- Keeps spray thrown in at a robot's hip away from the electronics beside it. One at each corner of the body, 400 a year.
- Datum: body's middle (x outward), hip height (y up), end frame's outer face (z toward the nose or tail).
- Deck above and belly below, faces at y ±112. M4 screws come through both at x 136, z 24 and 164.
- End frame at z 0. The rim of nose or tail is at z 186; a lined recess goes on to z 195. Each end gets a rubber edge seal that fills 2 mm.
- Electronics bracket: up to x 88.
- Hip: a drive 116 mm across, its end face at x 125, swings up to 22° about a fore-and-aft axis at x 145, y 0.
- Hip arm: carries that drive and swings with it, at z 2 to 20. Its inner end is rounded about the same axis with a radius of 47 mm, so it reaches x 98.
- From below, a key must reach the hip at x 132.5, z 94 through an 8 mm passage.
- No structural load.

With no load to carry, 1 mm 5052 sheet is enough, cut by laser and bent four times the same way into a shallow channel.

The web stands at x 91, 3 mm off the bracket. When the hip rolls 22°, the corner of its drive comes in to about x 105 at y 46, so some 12 mm remain. The hip arm comes nearer: its round end stays at x 98 at any roll, 6 mm off the web's outer face at x 92. Above and below y ±45 the hip curves away, so there the wall leans outward at 25° and gives the space to the electronics. It ends in flanges along deck and belly, with clinch-nut holes for the M4 screws.

The wall starts 2 mm off the end frame. The flanges stop short of the shell's rim, but web and leaning faces run on as a tongue to z 193, into the recess, so that water has no straight way round.

Top and bottom are alike, key holes included, so one piece fits all four corners.

The part in OpenSCAD (millimetres):

```openscad
// Bay wall.
// x outward from the body's middle, y up, z from the end frame to nose or tail

$fn = 96;
eps = 0.01;

HIP_FRONT = -200;
HIP_REAR = 300;
ROLL_SET = 92;  // roll output face from the pitch axis
PITCH_X = 240;
GAP = 2;
PLUG_SCREW_Z = 107.5;
SHEET = 2;
BODY_H = 228;
BODY_END = (HIP_REAR - HIP_FRONT) / 2 + 92;  // from the middle to the rim of nose and tail
FRAME_TOP = BODY_H / 2 - SHEET;
FRAME_Y = (HIP_REAR - HIP_FRONT) / 2 - ROLL_SET - GAP;  // outer face from the middle

// between each hip and the electrics; it leans out round the rolling hip
WALL_T = 1;
WALL_X = 91;
WALL_WEB = 45;
WALL_LEAN = 25;
WALL_EDGE = 144;
WALL_BEND_R = 2;
WALL_GAP = 2;
WALL_TONGUE = 62;
WALL_SCREW_X = 136;
WALL_SCREW_Z = [24, 164];
CLINCH_HOLE = 5.4;

// a key reaches the pitch plug's screw through belly and wall
ACCESS_D = 8;
ACCESS_X = PITCH_X - PLUG_SCREW_Z;

LINER_H = 11;
LINER_T = 2;
WALL_END = BODY_END - FRAME_Y - 0.5;
WALL_TIP = BODY_END - FRAME_Y + LINER_H - LINER_T - WALL_GAP;  // its tongue reaches into the liner

// All that lies outward of a bay wall's outer face, drawn in by inset; it runs on past the flanges' edge.
module wall_channel(inset) {
    bend = WALL_BEND_R + WALL_T;
    far = WALL_EDGE + 10;
    shoulder = WALL_X + (FRAME_TOP - WALL_WEB) * tan(WALL_LEAN);
    offset(r = bend - inset)
        offset(delta = -bend)
            polygon([
                [far, FRAME_TOP], [shoulder, FRAME_TOP], [WALL_X, WALL_WEB],
                [WALL_X, -WALL_WEB], [shoulder, -FRAME_TOP], [far, -FRAME_TOP]
            ]);
}

module wall_section() {
    intersection() {
        difference() {
            wall_channel(0);
            wall_channel(WALL_T);
        }
        translate([0, -BODY_H / 2])
            square([WALL_EDGE, BODY_H]);
    }
}

// Leaves the wall's section without its flanges beyond WALL_END.
module tongue_cut(way) {
    translate([WALL_X, way * WALL_WEB, WALL_END])
        rotate(way * (90 - WALL_LEAN))
            translate([WALL_TONGUE, -30, 0])
                cube([60, 60, WALL_TIP - WALL_END + 1]);
}

// A hole through the flange on one side.
module flange_hole(d, x, way, z) {
    translate([x, way * (FRAME_TOP - WALL_T / 2), z])
        rotate([90, 0, 0])
            cylinder(d = d, h = WALL_T + 2 * eps, center = true);
}

module bay_wall() {
    difference() {
        translate([0, 0, WALL_GAP])
            linear_extrude(WALL_TIP - WALL_GAP)
                wall_section();
        for (way = [1, -1]) {
            tongue_cut(way);
            for (z = WALL_SCREW_Z)
                flange_hole(CLINCH_HOLE, WALL_SCREW_X, way, z);
            flange_hole(ACCESS_D, ACCESS_X, way, ROLL_SET + GAP);
        }
    }
}

bay_wall();
```
